An inflated ball of 1830 mm diameter rolls over sand and gravel, and its outer skin is made of equal panels that run from one end of the axle to the other. Design that panel. Its two long edges follow meridians 18 degrees apart, where 40 mm bands on the inside join it to its neighbours. Each end is sewn under a fabric ring that lies on the ball and reaches out to 336 mm from the axle; that ring turns flat 858 mm from the ball's centre. A separate bladder holds the air. The skin carries 5 N/mm in use and 13 N/mm when the relief valve opens. Twenty are needed a year.

The panel has to carry tension and resist gravel, but it needn't seal. I use coated nylon, 2 mm thick: 0.8 mm of cloth for the load under 1.2 mm of coat for wear. At 13 N/mm the cloth sees 13 / 0.8 = 16 MPa.

A flat panel would pucker at its edges once the ball is full, so the fabric is stretched over a pad with the ball's curve and trimmed at the pad's edge. Seen from above, the outline is an ellipse, which is how a meridian looks from there. It is 286 mm wide at the middle and about 98 mm at the ends. The ends are cut square, 857 mm from the centre. That leaves roughly 16 mm under the fabric ring for the stitching.

The part in build123d (millimetres):

```python
"""Gore."""

import math
from functools import cache
from build123d import *

BALL_R = 915  # drawn round, without the patch that its weight flattens
GORES, GORE_T, GORE_END_AT = 20, 2, 857  # 0.8 of nylon under 1.2 of sprayed coat, 2.1 kg/m2 together
GORE_HALF_W = (BALL_R - GORE_T) * math.sin(math.pi / GORES)


def gore_plan():
    with BuildSketch() as plan:
        Ellipse(BALL_R - GORE_T, GORE_HALF_W)
        Rectangle(2 * GORE_END_AT, BALL_R, mode=Mode.INTERSECT)
    return plan.sketch


@cache
def make_gore():
    """One of the panels that run from hub to hub, as the pressure rounds it."""
    with BuildPart() as gore:
        Sphere(BALL_R, rotation=(0, 90, 0))
        Sphere(BALL_R - GORE_T, rotation=(0, 90, 0), mode=Mode.SUBTRACT)
        extrude(gore_plan(), BALL_R + 1, mode=Mode.INTERSECT)
    return gore.part


result = make_gore()
```
